- Carries 25 mm meat cubes from a hopper to the knife of a hand-cranked grinder, and packs them on the way.
- Datum: the knife's back face at x 0; x runs back to the crank.
- Barrel ribs: radius 17.2 mm at x 0, 15.6 at x 77. Hopper opening centred at x 59.5.
- Turned clockwise seen from the crank, 11.2 N m, 65 turns a minute.
- Bush: thrust face at x 77; bore 18.37 mm there, 18.0 at x 94.5.
- Crank socket: square, 14.5 mm across flats at x 100, flanks closing at 8°, 10 mm deep; it must seat without play and keep 1.5 mm to draw on.
- M6 screw from behind, its tip at x 96.5.
- Stud for the knife: knurled shank, drawn smooth at 8.08 mm, 16 mm long, pressed in at x 0.
- Thrust 1000 N. Meat juice, washing by hand. 50,000 a year.

The piece is solid and up to 33 mm across, too thick for sound pressure casting, so it is gravity die cast in A356 and turned where it runs.

The flight is an oval section wound left-handed about the axis, a shape that two die halves can leave. Its pitches shorten from 33.5 mm under the hopper to 21 and 17.5 mm, which packs the meat. The tips are turned to clear the ribs by 0.5 mm, and a blunt end presses on the knife.

At x 77 a collar takes the thrust. The journal behind it is turned to the bush's taper with 0.3 mm of play before the bush is pressed in.

The tail is cast to size as an 8.5 mm long tapered square, so its flanks seat and 1.5 mm of the socket stays free. Torsion there is 11,200 / (0.208 × 14.5³) = 18 MPa. It is tapped M6, 15.5 mm deep. The nose has an 8 mm hole, 18 mm deep, with about 2.8 mm of metal on its thin side.

The model, in FreeCAD:

```python
"""Auger. Flight, thrust collar, journal and a square tail; bored for the stud and tapped for the crank screw.

The axis is Z and runs back to the crank; the knife's back face, x 0 in the brief, is at z 10 here.
"""

from math import cos, radians, sin, sqrt, tan

import FreeCAD as App
import Part
from FreeCAD import Vector

PLATE_T = 4
KNIFE_T = 6
SHANK_D = 8
SHANK_L = 16
FLARE_END = 19
BARREL_R = 21.7
BARREL_TAPER = 1.2
WALL = 2.7
BOSS_END = 104.5
RIB_H = 2
PITCHES, FLIGHT_GAP = (17.5, 21, 33.5), 0.5  # three left-hand turns, the shortest at the knife
CORE_R, CORE_W, TIP_STOCK, NOSE_L = 7, 8.5, 1, 2
COLLAR_X, JOURNAL_D, JOURNAL_PLAY = 87, 18, 0.3
JOURNAL_TAPER = 0.6  # the journal is turned to the draft of the bush's bore, so that it bears along the whole boss
TAIL_FLATS, TAIL_L, TAIL_TAPER, TAIL_CORNER = 14.5, 8.5, 8, 2.6  # the crank seats on the flanks of this square, which is steep enough to let go again
DRAW, RUN_OUT = 1.5, 3  # how much further the crank can be drawn on, and the ramp from the flats to the journal
SCREW_D = 6
SCREW_TAP = 15.5
SCREW_DRILL = 5
SCREW_HOLE = 19
HUB_X = 110
NOSE_X = PLATE_T + KNIFE_T
FLIGHT_START = NOSE_X + NOSE_L
FLIGHT_END = FLIGHT_START + sum(PITCHES)
TAIL_END = HUB_X + TAIL_L


def barrel_r(x):
    return BARREL_R - (x - FLARE_END) * tan(radians(BARREL_TAPER))


def flight_r(x):
    return barrel_r(x) - WALL - RIB_H - FLIGHT_GAP


JOURNAL_R, JOURNAL_END = (JOURNAL_D - JOURNAL_PLAY) / 2, HUB_X - DRAW - RUN_OUT
JOURNAL_RISE = (BOSS_END - COLLAR_X) * tan(radians(JOURNAL_TAPER))
COLLAR_FRONT = [(0, FLIGHT_END - 2), (flight_r(FLIGHT_END) + TIP_STOCK + 0.2, FLIGHT_END - 0.3)]
AUGER_OUTLINE = [(flight_r(NOSE_X), NOSE_X), (flight_r(COLLAR_X), COLLAR_X - 0.5), (flight_r(COLLAR_X) - 0.5, COLLAR_X), (JOURNAL_R + JOURNAL_RISE, COLLAR_X),
                 (JOURNAL_R, BOSS_END), (JOURNAL_R, TAIL_END - 1.5), (JOURNAL_R - 1.5, TAIL_END)]


def turned(points):
    """A solid of revolution from (r, z) points."""
    outline = Part.makePolygon([Vector(r, 0, z) for r, z in [*points, points[0]]])
    return Part.Face(outline).revolve(Vector(0, 0, 0), Vector(0, 0, 1), 360)


def flight_section(z):
    """An oval that stands off the axis: wound round it, it makes a flight that two die halves can leave."""
    tip = flight_r(z) + TIP_STOCK
    oval = Part.Ellipse(Vector((tip - CORE_R) / 2, 0, z), (tip + CORE_R) / 2, CORE_W)
    return Part.Wire([oval.toShape()])


def flight():
    """Left-hand turns, behind a blunt end that presses the meat to the knife."""
    ends = [FLIGHT_START + sum(PITCHES[:k]) for k in range(len(PITCHES) + 1)]
    sections = [flight_section(z) for z in ends]
    screw = Part.Face(sections[0]).extrude(Vector(0, 0, -NOSE_L - 2))
    for k, pitch in enumerate(PITCHES):
        start, end = Vector(0, 0, ends[k]), Vector(0, 0, ends[k + 1])
        guide = Part.makeHelix(pitch, pitch, CORE_R, 0, True).translated(start)
        turn = Part.BRepOffsetAPI.MakePipeShell(Part.Wire([Part.makeLine(start, end)]))
        turn.setAuxiliarySpine(guide, True, 0)
        for section in sections[k:k + 2]:
            turn.add(section)
        turn.build()
        turn.makeSolid()
        screw = screw.fuse(turn.shape())
    return screw


def rounded_square(side, corner, z):
    """A square with its corners on X and Y."""
    reach = (side / 2 - corner) * sqrt(2)
    arcs = []
    for angle in (90, 180, 270, 360):
        centre = Vector(reach * cos(radians(angle)), reach * sin(radians(angle)), z)
        arcs.append(Part.makeCircle(corner, centre, Vector(0, 0, 1), angle - 45, angle + 45))
    edges = []
    for k, arc in enumerate(arcs):
        edges += [Part.makeLine(arcs[k - 1].Vertexes[-1].Point, arc.Vertexes[0].Point), arc]
    return Part.Wire(edges)


def tail():
    """The tapered square, cast to size with two corners on the parting, and its ramp to the journal."""
    slope, end = tan(radians(TAIL_TAPER)), TAIL_L + 2
    squares = []
    for z, grow in ((-DRAW - RUN_OUT, DRAW * slope + RUN_OUT), (-DRAW, DRAW * slope), (end, -end * slope)):
        squares.append(rounded_square(TAIL_FLATS + 2 * grow, TAIL_CORNER + grow, HUB_X + z))
    return Part.makeLoft(squares, True, True)


tapped, drilled = TAIL_END - SCREW_TAP, TAIL_END - SCREW_HOLE

auger = (
    flight()
    .fuse(turned([*COLLAR_FRONT, (COLLAR_FRONT[1][0], JOURNAL_END), (0, JOURNAL_END)]))
    .fuse(tail())
    .common(turned([(0, NOSE_X), *AUGER_OUTLINE, (0, TAIL_END)]))
    .cut(turned([(0, NOSE_X), (SHANK_D / 2 + 0.5, NOSE_X), (SHANK_D / 2, NOSE_X + 0.85), (SHANK_D / 2, NOSE_X + SHANK_L + 2), (0, NOSE_X + SHANK_L + 3.4)]))
    .cut(turned([(0, TAIL_END), (SCREW_D / 2, TAIL_END), (SCREW_D / 2, tapped), (SCREW_DRILL / 2, tapped), (SCREW_DRILL / 2, drilled), (0, drilled - 0.9)]))
    .removeSplitter()
)

result = auger
Part.show(result)
```
